A GT2 belt, 6 mm wide, 1.4 mm thick and with a tooth pitch of 2 mm, has to be held fast to a moving block, against a pull of 41 N. The block offers a flat face 29 mm long with two M3 threads 9 mm apart; from the line of those threads the face runs 6 mm up and 3.5 mm down, where a pocket 7 mm high and 1.1 mm deep begins, with the belt in it, teeth outward, its middle 7 mm below the threads. The belt's return run passes 11 mm in front of the face, and the yearly need is 1,000.

The pocket is shallower than the belt, so a flat plate pulled down on the face squeezes the belt by 0.3 mm and needs no teeth of its own. I cut it by laser from 2 mm S235 and zinc plate it.

It is 20 mm long, which covers ten teeth, and 15 mm high: 10.5 mm below the screws, over the whole pocket, and 4.5 mm above them, where it bears on the block.

At a friction of 0.3 on both faces, 41 N of pull needs 41 / 0.6 = 68 N of squeeze. That bends the plate at its weakest line, through the two 3.4 mm holes: 68 x 7 / 8.8 = 54 MPa, under a quarter of the yield strength. With button heads of 1.7 mm it stands 3.7 mm proud and leaves 7 mm to the return run.

CAD program (FreeCAD, mm):

```python
"""Belt clamp, drawn lying flat: x points up the block's face from the line of the threads, y along the belt, z away from the face."""

import FreeCAD as App
import Part
from FreeCAD import Vector

SIDES = (-1, 1)
CLEAR = {3: 3.4, 4: 4.5}
FLANGE_Z = 66
BASE_T = 4
BASE_Z = FLANGE_Z + BASE_T
BELT_Z = BASE_Z + 5.5
BELT_W = 6
SADDLE_W = 29
CLAMP_T = 2
CLAMP_Z = BELT_Z + 7
CLAMP_PITCH = 9


def both(size):
    return -size / 2, size / 2


def slab(x, y, z, r):
    """A block between the given limits, with upright corners of radius r."""
    block = Part.makeBox(x[1] - x[0], y[1] - y[0], z[1] - z[0], Vector(x[0], y[0], z[0]))
    upright = [e for e in block.Edges if abs(e.CenterOfMass.z - sum(z) / 2) < 1e-6]
    return block.makeFillet(r, upright)


clamp = slab((BELT_Z - BELT_W / 2 - 0.5 - CLAMP_Z, 4.5), both(SADDLE_W - 9), (0, CLAMP_T), 2)
holes = [Part.makeCylinder(CLEAR[3] / 2, CLAMP_T + 2, Vector(0, s * CLAMP_PITCH / 2, -1)) for s in SIDES]
clamp = clamp.cut(holes)

result = clamp
Part.show(result)
```
